Needed: the front sheet of a machine's lift-off top section, 30 a year, which also carries a signal lamp of 0.5 kg. Take the middle of its lower edge as datum, in mm. Side walls 10 thick stand at x ±985, and a roof sheet 10 thick has its top at 490; both are welded to the back. Inside them, the frame's 40 mm steel tubes lie against the back along all four edges, and stand there before the sheet is put on. Two hanging blocks, 60 wide and 15 high, meet the back at x ±700, height 47.5. A band 8 thick is welded across the outside, from 37 below the lower edge to 38 above it. The lamp sits outside at (747, 198), with M5 threads 12 deep at 80 above and below its middle, and a 12 mm plug socket standing 14 out of its back. The outside is wiped down in a cleanroom and must show neither screws nor sheet edges from the front.

One flat sheet, 1,980 × 490 × 10, reaches over the edges of both side walls and the roof and hides them. It is flame-retardant polypropylene, so its neighbours can be welded on: the blocks from behind, but the side walls and roof along their seams on the machine's sides and top, as the frame's tubes fill the corners behind. Those seams do not show from the front. A router cuts the outline, holes and grooves: a laser would melt the edges of so thick a sheet, and can drive toxic, corrosive fumes out of its flame retardant.

Rebates 4 mm deep along the top and both ends take the roof and side walls; two grooves of the same depth take the hanging blocks. They set each piece square before welding and leave 6 mm of sheet in front. The 0.1 mm of extra width keeps a sheet of just 10 mm within the front's edges. Extruded sheet can be 0.3 mm or more over; it still drops in, as the rebates are open at the edge, and what stands out is scraped flush with the weld. The blocks are milled to 15 mm for their 15.2 mm grooves.

The lamp is held from inside through two 5.5 mm holes, 160 apart, so its screws stay out of sight. Between them a 20 mm hole passes the 12 mm socket and leaves room round it for the plug.

The model, in build123d:

```python
"""Hood front wall, modelled lying flat: x to the right and y up as seen from outside, z = 0 on the back."""

from functools import cache
from build123d import *

UP, DOWN, LEFT, RIGHT, FRONT, BACK = (0, 0, 1), (0, 0, -1), (-1, 0, 0), (1, 0, 0), (0, -1, 0), (0, 1, 0)
BOTH = (-1, 1)
CUT = Mode.SUBTRACT
ON_BASE = (Align.CENTER, Align.CENTER, Align.MIN)
CLEAR = {3: 3.4, 4: 4.5, 5: 5.5, 6: 6.6, 8: 9, 10: 11, 12: 13.5}  # clearance holes, ISO 273 medium
WIDTH, DEPTH, HEIGHT = 1980, 1680, 2700
SKIRT_Z, SPLIT_Z = 90, 2210  # the top section lifts off at the split, behind the band
SKIN = 10
IN_X, IN_Y = WIDTH / 2 - SKIN, DEPTH / 2 - SKIN
AXIS_X = -228  # middle of the loading opening, and the rotor's axis
TUBE = (50, 50, 4)
LIGHT = (40, 40, 3)
BAR = TUBE[0]
HOOD_BAR = LIGHT[0]
POST_X, POST_Y, DIVIDE_X = IN_X - BAR / 2, IN_Y - BAR / 2, 525  # the middle posts divide chamber from services
BASE_Z, DECK_Z, BAY_Z = 190, 755, 950  # tops of the base, the chamber's deck and the electrical bay's rails
LONG_X = (DIVIDE_X - POST_X) / 2
SHORT_X = (DIVIDE_X + POST_X) / 2
CLEAT = (60, 40, 15)
GROWTH = 8  # room for the polypropylene skin, which gains 5.4 on the frame's height in 20 K
WALL_TOP = SPLIT_Z - GROWTH
LONG_CLEATS, SIDE_CLEATS, HOOD_CLEATS = (-645, 645), (-700, 700), (-700, 700)  # along their rails
HOOD_X = IN_X - HOOD_BAR / 2
HOOD_Y = IN_Y - HOOD_BAR / 2
OPEN_W, OPEN_H, OPEN_Z = 690, 1200, 1488  # the loading opening, and the height of its middle
LET_IN, GROOVE_PLAY, GROOVE_R = 4, 0.2, 4  # what is welded on edge to a wall stands in a routed groove
SIDE_Y, HOOD_H = IN_Y + LET_IN, HEIGHT - SPLIT_Z
DOORS_Y = -70
DOORS_Z = 1542
DOORS_W = 1074
PORT_Y = 617
PORT_ZS = (1811, 1971)
RECESS_X, RECESS_Z, RECESS_W, RECESS_H = 740, 1554, 336, 518
LAMP_AT = (747, 2408)
LAMP_SCREWS = ((0, -80), (0, 80))
AIR_Z = SPLIT_Z + HOOD_BAR
TIE_LUG = (44, 10)
BRIDGE_U, FAN_BRIDGE_U, BRIDGE_ZS = 40, 380, (2060, 1680, 1630)  # a fan's cable twists along the hinge line, between a bridge on the wall and one on the door
CABLE_ARM = (200, 40, 20)
CABLE_ARMS = ((-640, 1450), (-640, 1760), (PORT_Y, PORT_ZS[1] - 40))  # two behind the control panel, and one under the supply


def facing(point, way=UP, x_dir=None):
    """A place whose z points along way; on an upright face its y points up."""
    level = Vector(UP).cross(Vector(way))
    return Location(Plane(origin=point, z_dir=way, x_dir=x_dir or (level if level.length > 0.01 else RIGHT)))


def slab(width, height, zs, radius=0, at=(0, 0), mode=Mode.ADD):
    with BuildSketch(Plane.XY.offset(zs[0])) as s:
        with Locations(at):
            RectangleRounded(width, height, radius) if radius else Rectangle(width, height)
    extrude(s.sketch, zs[1] - zs[0], mode=mode)


def boss(points, d, length, way=UP, mode=Mode.ADD):
    with Locations(*[facing(point, way) for point in points]):
        Cylinder(d / 2, length, align=ON_BASE, mode=mode)


def round_bar(d, zs, points=((0, 0),), mode=Mode.ADD):
    boss([(x, y, zs[0]) for x, y in points], d, zs[1] - zs[0], UP, mode)


def bore(d, zs, points=((0, 0),)):
    round_bar(d, zs, points, CUT)


def cleat_places():
    """A wall stands on its lowest cleats; the others float on pins, clear of their rails. The hole is over the rail's middle, and y points to the wall."""
    out = []
    def rail(wall, reach, spots, z, way):
        for a in spots:
            point = (a, wall[1] * reach, z) if wall[1] else (wall[0] * reach, a, z)
            out.append(facing(point, way, Vector(wall).cross(Vector(way))))
    for wall in (FRONT, BACK):
        for spots, middle in (([LONG_X + a for a in LONG_CLEATS], DECK_Z), ([SHORT_X], BAY_Z)):
            for z, way in ((BASE_Z, UP), (middle + GROWTH, UP), (WALL_TOP - BAR, DOWN)):
                rail(wall, POST_Y, spots, z, way)
    for wall, middle in ((LEFT, (DECK_Z + GROWTH, UP)), (RIGHT, (BAY_Z - BAR - GROWTH, DOWN))):
        for z, way in ((BASE_Z, UP), middle, (WALL_TOP - BAR, DOWN)):
            rail(wall, POST_X, SIDE_CLEATS, z, way)
    return out


def hood_cleat_places():
    return [facing((a, wall[1] * HOOD_Y, AIR_Z) if wall[1] else (wall[0] * HOOD_X, a, AIR_Z), UP, Vector(wall).cross(Vector(UP)))
            for wall in (FRONT, BACK, LEFT, RIGHT) for a in HOOD_CLEATS]


def wall(way, u=0, z=0):
    """A place on the inner face of a wall, with x to the right and y up as seen from outside."""
    return facing((way[0] * IN_X, way[1] * IN_Y, 0), way) * Pos(u, z)


def groove(u, v, length, t=SKIN, upright=False):
    """Middle, width and height of the groove for a strip; its round corners lie beyond the strip's ends."""
    size = length + 2 * GROOVE_R, t + GROOVE_PLAY
    return u, v, *(size[::-1] if upright else size)


@cache
def grooves():
    """In the inner face of each wall and door."""
    def cleats(way, places, z=0):
        middles = [(wall(way, 0, z).inverse() * at * Pos(0, 0, CLEAT[2] / 2)).position for at in places if at.y_axis.direction == Vector(way)]
        return [groove(middle.X, middle.Y, CLEAT[0], CLEAT[2]) for middle in middles]
    def uprights(u, v, width, height):
        return [groove(u + s * (width + SKIN) / 2, v, height, upright=True) for s in BOTH]
    def lining(u, v, width, height):
        return uprights(u, v, width, height + 2 * SKIN) + [groove(u, v + s * (height + SKIN) / 2, width) for s in BOTH]
    def bridges(name, u=0, v=0):
        return [groove(y - u, z - v, TIE_LUG[0], upright=way == DOWN) for carrier, (x, y, z), out, way in TIE_BRIDGES.values() if carrier.startswith(name)]
    def hood(way, length):
        return cleats(way, hood_cleat_places(), SPLIT_Z) + [groove(0, HOOD_H - SKIN / 2, length)]
    ends = uprights(0, (SKIRT_Z + WALL_TOP) / 2, 2 * IN_X, WALL_TOP - SKIRT_Z)
    return {
        "Front wall": cleats(FRONT, cleat_places()) + ends + lining(AXIS_X, OPEN_Z, OPEN_W, OPEN_H) + lining(RECESS_X, RECESS_Z, RECESS_W, RECESS_H),
        "Rear wall": cleats(BACK, cleat_places()) + ends,
        "Left wall": cleats(LEFT, cleat_places()),
        "Right wall": cleats(RIGHT, cleat_places()) + bridges("Right wall") + [groove(y, z - CABLE_ARM[2] / 2, *CABLE_ARM[1:]) for y, z in CABLE_ARMS],
        **dict.fromkeys(("Hood front wall", "Hood rear wall"), hood(BACK, WIDTH) + uprights(0, HOOD_H / 2, 2 * IN_X, HOOD_H)),
        "Hood side wall": hood(LEFT, 2 * SIDE_Y),
        **{name: bridges(name, DOORS_Y, DOORS_Z) for name in ("Front side door", "Rear side door")},
    }


def rout(name):
    for u, v, width, height in grooves()[name]:
        slab(width, height, (0, LET_IN), GROOVE_R, (u, v), CUT)


@cache
def make_hood_rear_wall():
    with BuildPart() as p:
        slab(WIDTH, HOOD_H, (0, SKIN), at=(0, HOOD_H / 2))
        rout("Hood rear wall")
    return p.part


@cache
def make_hood_front_wall():
    with BuildPart() as p:
        add(make_hood_rear_wall())
        u, v = LAMP_AT[0], LAMP_AT[1] - SPLIT_Z
        bore(CLEAR[5], (0, SKIN), [(u + a, v + b) for a, b in LAMP_SCREWS])
        bore(20, (0, SKIN), [(u, v)])
    return p.part


TIE_BRIDGES = {
    **{f"jamb {k}": ("Right wall-1", (IN_X + LET_IN, DOORS_Y + s * (DOORS_W / 2 + BRIDGE_U), BRIDGE_ZS[0]), LEFT, DOWN) for k, s in enumerate(BOTH, 1)},
    **{f"{name} {k}": (door, (IN_X + LET_IN, DOORS_Y + s * u, z), LEFT, way) for k, s, door in ((1, -1, "Front side door-1"), (2, 1, "Rear side door-1"))
       for name, u, z, way in (("door", DOORS_W / 2 - BRIDGE_U, BRIDGE_ZS[1], DOWN), ("fan", FAN_BRIDGE_U, BRIDGE_ZS[2], BACK))},
}

result = make_hood_front_wall()
```
